A phone is tilted about its earpiece by moving its holder along a fixed curved plate. We need the link that joins the two from behind. Both plates are 15 mm thick and lie in one plane; your piece lies flat against their backs.

Datum: the earpiece, x toward the curved plate, y up. The curved plate has a slot on a 208 mm radius about the datum. Two M6 screws, 30 mm long, pass through it at 42° and 56° from straight down. Three more such screws hold the phone's plate at (98, −107), (122, −120) and (85, −136) mm. All five are nylon, come from the front and must find their thread in your piece.

Phone, holder and hand pressure come to about 14 N, acting 48 mm from the datum in x. Metal is forbidden near the phone. Yearly need: 100.

The screws are 30 mm long and the plates in front take 15 mm, so a 15 mm sheet gives each one thread over its full remaining length. Acetal is free of metal and takes an M6 thread well enough for hand-tightened nylon.

The load is small. From the middle of the holder's three screws to the phone is about 54 mm, so 14 N makes 0.75 N m, which puts less than 20 N on each.

The shape is a five-sided plate drawn round the five holes, with at least 11.5 mm from any hole's centre to an edge and 6 mm corner radii. It is flat, so I rout it from sheet, drill the five holes 5 mm and tap them M6; the model shows them at the thread's full 6 mm. A laser is no choice here: in acetal this thick its cut tapers, and the plastic burns easily and gives off formaldehyde. Two screws in the curved slot, 51 mm apart, make the plate follow the arc instead of pivoting.

The model, in CadQuery:

```python
"""Tilt arm, seen from the front. The earpiece is at (-54, 234); the face at z = 15 lies against the two plates."""

import math
import cadquery as cq

ARC_T = 15

PLATE_SCREWS = ((44, 127), (68, 114), (31, 98))
EARPIECE = (-54, 234)
ARC_R = 208
ARC_SCREW_ANGLES = (42, 56)


def on_arc(angle, out=0):
    a, r = math.radians(angle), ARC_R + out
    return EARPIECE[0] + r * math.sin(a), EARPIECE[1] - r * math.cos(a)


ARC_SCREWS = [on_arc(angle) for angle in ARC_SCREW_ANGLES]
corners = [(136, 118), (118, 136), (36, 142), (12, 94), (85, 60)]
holes = [(6, ARC_SCREWS), (6, PLATE_SCREWS)]

part = cq.Workplane("XY").polyline(corners).close().extrude(ARC_T).edges("|Z").fillet(6)
for d, points in holes:
    part = part.faces(">Z").workplane(origin=(0, 0, ARC_T)).pushPoints(points).hole(d)

result = part
```
